This hub carries a soft tyre and joins it to a gearmotor's plastic shaft on a toy tank. Measured from the tyre's middle plane, outward positive, the shaft ends at -13.8; it is 5.4 mm across with two flats 3.7 apart over its last 7.5 mm, and has a 1.3 mm pilot hole in its end. The gearbox face lies at -22.8, and a 3 mm side plate with a 9.5 mm hole covers it. The tyre has a cavity 28.4 across from -6.3 to 5.3, an outer side wall with a bore of 22.4 out to 7.5, an inner lip with a bore of 27, and six notches of radius 0.7 centred 14.3 from the axis. The shaft gives up to 0.06 N m. A wall may push the wheel back with 20 N, on top of 4 N from the track. Yearly need: 40,000.

The load sits far outside the shaft, so the boss reaches back to -21.1, through the plate's outer face, and grips 7.3 mm of the flats. It is 8.6 across at the tip, which leaves 0.45 mm to the hole. If it took the whole moment there, 24 × 21.1 N mm, it would see about 10 MPa, low for ABS.

The socket is 3.65 across the flats, a press fit of 0.05. A deep well leaves a 2 mm floor against the shaft's end, and a short tapping screw through it keeps the wheel on.

The drum is 29 across and stretches the tyre by 0.6. Six round ribs fill the tyre's notches and carry the torque. A step of 0.6 beside the rim stops the tyre's side wall.

Injection moulding asks for thin walls: a 1 mm drum and a 1.2 mm web, stiffened by three raised spokes in front and three ribs behind. The mould parts through the web, and the gate mark hides under the tyre.

The part in CadQuery (millimetres):

```python
"""Drive hub."""

import math
import cadquery as cq

HULL_W = 80
TRACK_Y = 60  # middle plane of road wheels and track
END_PLAY = 0.2
LEAD_IN = 0.3
DRAFT, PIN_DRAFT = 1, 0.6
SLOPE, PIN_SLOPE = math.tan(math.radians(DRAFT)), math.tan(math.radians(PIN_DRAFT))
TYRE_W = 15
TYRE_WALL = 2.2
RIM_R, RIM_W, RIM_WALL = 11.5, 14.6, 1
DRUM_R, BACK_RIB_T, BACK_RIB_H = 14.5, 1, 2.5
RIM_BAND_H = 0.6
TYRE_LIP_T = 1.2
KEYS, KEY_R, KEY_AT = 6, 0.7, 14.3  # round ribs on the drum that drive the tyre
WEB_Z, WEB_T = 1.8, 1.2
SPOKE_W, SPOKE_H, SPOKE_GROOVE_W, SPOKE_GROOVE_L, SPOKE_GROOVE_AT = 3.4, 1.8, 1.2, 4, 6.8
ARC_RIB_R, ARC_RIB_W, ARC_RIB_H = 5.6, 1, 0.7
WINDOW_IN, WINDOW_OUT, WINDOW_W, WINDOW_R = 6.3, 9.9, 4, 0.3
CAP_D, CAP_TOP = 7, 5.2
DRIVE_BOSS_D, DRIVE_GRIP, WELL_D, WELL_FLOOR = 8.6, 0.05, 4, 2
ROAD_W = 9.4
END_Y = TRACK_Y + (TYRE_W - ROAD_W) / 2
SHELL_H = 9.5
SHAFT_D, SHAFT_AF, SHAFT_OUT, FLAT_L = 5.4, 3.7, 9, 7.5  # TT wheel shaft
CASE_CLEAR = 1.9
BOX_Y = HULL_W / 2 - SHELL_H
SHAFT_END = SHELL_H + SHAFT_OUT


def turned(points):
    """A solid of revolution about z from (r, z) corners."""
    return cq.Workplane("XZ").polyline(points).close().revolve(360, (0, 0, 0), (0, 1, 0))


def boss(r, root, tip):
    """A drafted round boss, r at its tip."""
    return turned([(0, root), (r + abs(tip - root) * SLOPE, root), (r, tip), (0, tip)])


def cored(d, root, tip):
    """The hole that a drafted core pin leaves, d at its tip."""
    return turned([(0, root), (d / 2 + abs(tip - root) * PIN_SLOPE, root), (d / 2, tip), (0, tip)])


def around(shape, count, start_angle=0):
    """Copies of a shape, evenly spaced about z."""
    ring = cq.Workplane("XY")
    for i in range(count):
        ring = ring.add(shape.rotate((0, 0, 0), (0, 0, 1), start_angle + i * 360 / count))
    return ring


HUB_PARTING = WEB_Z + WEB_T / 2


def end_hub():
    """Drum, rim, sunk web, three raised spokes, three ribs behind and the cap."""
    edge, band, top, back = RIM_W / 2, TYRE_W / 2 - TYRE_WALL, WEB_Z + WEB_T, TYRE_LIP_T - TYRE_W / 2
    crest, inside, skirt = RIM_R + RIM_BAND_H, RIM_R - RIM_WALL, DRUM_R - (HUB_PARTING - back) * SLOPE
    key = boss(KEY_R, HUB_PARTING, back).translate((KEY_AT, 0, 0))
    body = turned([(0, WEB_Z), (skirt - RIM_WALL - (WEB_Z - back) * SLOPE, WEB_Z), (skirt - RIM_WALL, back), (skirt, back), (DRUM_R, HUB_PARTING),
                   (DRUM_R, top), (crest, top), (crest - (band - top) * SLOPE, band), (RIM_R, band), (RIM_R - (edge - band) * SLOPE, edge),
                   (inside, edge), (inside - (edge - top) * SLOPE, top), (0, top)])
    arc_rib = (
        cq.Workplane("XY", origin=(0, 0, top))
        .circle(ARC_RIB_R + ARC_RIB_W / 2)
        .circle(ARC_RIB_R - ARC_RIB_W / 2)
        .extrude(ARC_RIB_H)
    )
    spoke = cq.Workplane("XY", origin=(0, 0, top)).box(inside, SPOKE_W, SPOKE_H, centered=(False, True, False))
    back_rib = cq.Workplane("XY", origin=(0, 0, WEB_Z - BACK_RIB_H)).box(
        skirt - RIM_WALL / 2, BACK_RIB_T, BACK_RIB_H, centered=(False, True, False)
    )
    groove = (
        cq.Workplane("XY", origin=(SPOKE_GROOVE_AT, 0, top + SPOKE_H))
        .rect(SPOKE_GROOVE_L, SPOKE_GROOVE_W)
        .extrude(-SPOKE_H / 2)
    )
    window = (
        cq.Workplane("XY", origin=(0, 0, WEB_Z))
        .polyline([(WINDOW_IN, 0), (WINDOW_OUT, -WINDOW_W / 2), (WINDOW_OUT, WINDOW_W / 2)])
        .close()
        .extrude(WEB_T)
        .edges("|Z")
        .fillet(WINDOW_R)
    )
    return (
        body.union(around(key, KEYS, start_angle=180 / KEYS))
        .union(arc_rib)
        .union(around(spoke, 3))
        .union(around(back_rib, 3, start_angle=60))
        .union(boss(CAP_D / 2, top, CAP_TOP))
        .cut(around(groove, 3))
        .cut(around(window, 6, start_angle=30))
    )


SHAFT_STOP = BOX_Y + SHAFT_END - END_Y
DRIVE_BOSS_END = SHAFT_STOP - FLAT_L + END_PLAY  # the boss reaches into the side plate's hole, over the whole length of the flats
WELL_Z = SHAFT_STOP + WELL_FLOOR

# for the TT wheel shaft, pressed in on its flats as far as a shoulder
socket = cored(SHAFT_D - DRIVE_GRIP, DRIVE_BOSS_END, SHAFT_STOP).intersect(
    cq.Workplane("XY").box(SHAFT_AF - DRIVE_GRIP, DRIVE_BOSS_D, -2 * DRIVE_BOSS_END)
)

result = (
    end_hub()
    .union(cored(DRIVE_BOSS_D, WEB_Z, DRIVE_BOSS_END))
    .cut(socket)
    .cut(turned([(0, DRIVE_BOSS_END), (SHAFT_D / 2 + LEAD_IN, DRIVE_BOSS_END), (0, DRIVE_BOSS_END + SHAFT_D / 4)]))
    .cut(boss(WELL_D / 2, CAP_TOP, WELL_Z))  # for the screw that keeps the wheel on
    .cut(cored(CASE_CLEAR, SHAFT_STOP, WELL_Z))
)
```
